- The hand's hold on a hoist lever, pulled with up to 430 N, often in wet or oily gloves.
- It goes on the end of a steel tube, 25 mm outside diameter, sawn square. The tube's end is 541 mm from the lever's pivot, and the whole lever may reach 600 mm.
- It must cover the sawn edge and keep rain out of that end.
- It must stay on when the hand drags along the tube, and go on at the bench without waiting for anything to cure.
- A gloved hand needs about 100 mm.
- Sun, mud and oil.
- 5,000 a year.

A soft sleeve that is smaller than the tube holds itself on, with no glue or fastener.

- **Bore:** 23.8 mm on the 25 mm tube, a stretch of 5%.
- **Length:** 122 mm. The closed end is 3 mm thick and bears on the tube's end, so it covers the sawn edge. The lever then reaches 544 mm.
- **Surface:** 28 ribs at 3 mm pitch, 0.8 mm high and 32 mm across their crests, run round the grip against a hand sliding lengthwise. A plain strip 4 mm wide crosses the middle ones.
- **Open end:** a smooth collar 11 mm long.
- **Wall:** 3.3 mm between ribs and 4.1 mm at the crests, near enough even to cool without deep sinks.
- **Process:** TPE, injection moulded between two halves, on a core that draws out of the open end.

CAD program (CadQuery, mm):

```python
"""Grip, with its open end at z = 0; the tube's end comes at z = 119."""

import cadquery as cq

GRIP_BORE = 23.8
GRIP_L, GRIP_D, GRIP_END = 122, 30, 3
GRIP_RIB_D, GRIP_RIBS, GRIP_RIB_PITCH, GRIP_COLLAR = 32, 28, 3, 11


def grip_outside():
    r, crest = GRIP_D / 2, GRIP_RIB_D / 2
    ribs = [(x, GRIP_COLLAR + k * GRIP_RIB_PITCH + z) for k in range(GRIP_RIBS) for x, z in ((crest - 0.8, 0.5), (crest - 0.8, 1.1), (crest, 1.6), (crest, GRIP_RIB_PITCH))]
    ribs_end = GRIP_COLLAR + GRIP_RIBS * GRIP_RIB_PITCH

    outline = (
        cq.Workplane("XZ")
        .lineTo(crest - 0.3 - 1, 0)
        .tangentArcPoint((crest - 0.3, 1), relative=False)
        .lineTo(crest - 0.3, GRIP_COLLAR)
    )
    for x, z in ribs:
        outline = outline.lineTo(x, z)
    grip = (
        outline.lineTo(r + 0.2, ribs_end + 1)
        .lineTo(r + 0.2, GRIP_L - 5)
        .tangentArcPoint((r + 0.2 - 5, GRIP_L), relative=False)
        .lineTo(0, GRIP_L)
        .close()
        .revolve(360, (0, 0, 0), (0, 1, 0))
    )

    # plain strip across the ribs
    strip = cq.Workplane("XY").box(1.8, 4, 14 * GRIP_RIB_PITCH + 1).translate((crest - 1, 0, (GRIP_COLLAR + ribs_end) / 2))
    return grip.union(strip)


bore = cq.Workplane("XY").circle(GRIP_BORE / 2).extrude(GRIP_L - GRIP_END)

result = grip_outside().cut(bore)
```
